At each end of a tiller's rotor, this part covers the outer bearing and keeps it in its housing. From the housing's outer face, 100 mm in diameter: the bearing's outer ring lies flush, 62 mm outside and 53 inside, the turning shaft end of 30 mm stands out by 2 mm, and four M6 holes lie on an 84 mm circle. It is the widest point of the machine, scrapes past trunks and stones in wet soil, and takes side knocks or rotor thrust of 2.5 kN; the machines need 600 a year.

The cap must press on the bearing's outer ring and touch nothing that turns. Its recess is therefore 54 mm across, just wider than the ring's inner edge, and 8 mm deep, which leaves 6 mm in front of the shaft end.

Since it brushes past trunks, it is closed and short: 15 mm in all, with a chamfered dome of 70 mm and an end wall 7 mm thick to take wear. The flange is 98 mm across and 5 thick. Screw heads 4 mm high on it end 6 mm below the dome's top, so a trunk meets the dome first. A knock presses the flange on the housing and spares the screws; outward thrust puts only 625 N on each M6. The cap is turned from S235 bar, and four 6.6 mm holes are drilled in a jig.

CAD program (CadQuery, mm):

```python
"""Bearing cap."""

import cadquery as cq

flange = cq.Workplane("XY").circle(98 / 2).extrude(5)
boss = cq.Workplane("XY").circle(70 / 2).extrude(15).faces(">Z").edges().chamfer(2)

cap = (
    flange.union(boss)
    .faces("<Z")
    .workplane(origin=(0, 0, 0))
    .hole(54, 8)
    .faces("<Z")
    .workplane(origin=(0, 0, 0))
    .polarArray(42, 0, 360, 4)
    .hole(6.6)
)

result = cap
```
